- Keeps a 6001 ball bearing (28 mm outside, 8 mm wide) from leaving its seat in an 8 mm side plate.
- Sits on the plate's outer face, where four M3 threads lie on a 37 mm circle round the bearing. The plate ends in a lobe of 23 mm radius there.
- A 16 mm washer on the shaft's end turns in the middle and must stay free.
- The bearing is pressed flush with the plate's inner face, so a thin plate lets it stand slightly proud on this side. The cap must not load it then.
- Endways load: about 200 N when the robot stops along the shaft.
- Dusty hall; the bearing has its own seals. 160 a year.

A bearing that stands proud is the trap here: a flat cap would press on it as the screws are tightened. The cap therefore has a recess 29 mm wide and 0.3 mm deep over the bearing, and seats only on the plate around it.

The hole is 25 mm. That covers the outer 1.5 mm of the bearing's outer ring all round, enough for 200 N, and leaves 4.5 mm round the turning washer. It flares to 28 mm at the outer face.

The cap is a disc 46 mm across, the size of the plate's lobe, and 3 mm thick. It is turned and parted from 6061-T6 bar. Its four holes are countersunk, so that the M3 heads lie flush.

CAD program (CadQuery, mm):

```python
"""Bearing cap."""

import math
import cadquery as cq

CLEAR = {3: 3.4, 4: 4.5, 5: 5.5, 6: 6.6}  # clearance holes
LOBE_R = 23
BEARING_D = 28
CAP_T, CAP_BORE, CAP_PCD = 3, 25, 37
RELIEF_D, RELIEF = 29, 0.3  # in the cap, so that a thin plate can't preload the bearing
SINK_M3 = 6.8
CAP_HOLES = [(CAP_PCD / 2 * math.cos(k * math.pi / 2), CAP_PCD / 2 * math.sin(k * math.pi / 2)) for k in range(4)]

cap = (
    cq.Workplane("XY")
    .circle(LOBE_R)
    .circle(CAP_BORE / 2)
    .extrude(CAP_T)
    .cut(cq.Workplane("XY").circle(RELIEF_D / 2).extrude(RELIEF))
    .faces(">Z")
    .edges(cq.selectors.RadiusNthSelector(0))
    .chamfer((BEARING_D - CAP_BORE) / 2)
    .faces(">Z")
    .workplane(origin=(0, 0, CAP_T))
    .pushPoints(CAP_HOLES)
    .cskHole(CLEAR[3], SINK_M3, 90)
)

result = cap
```
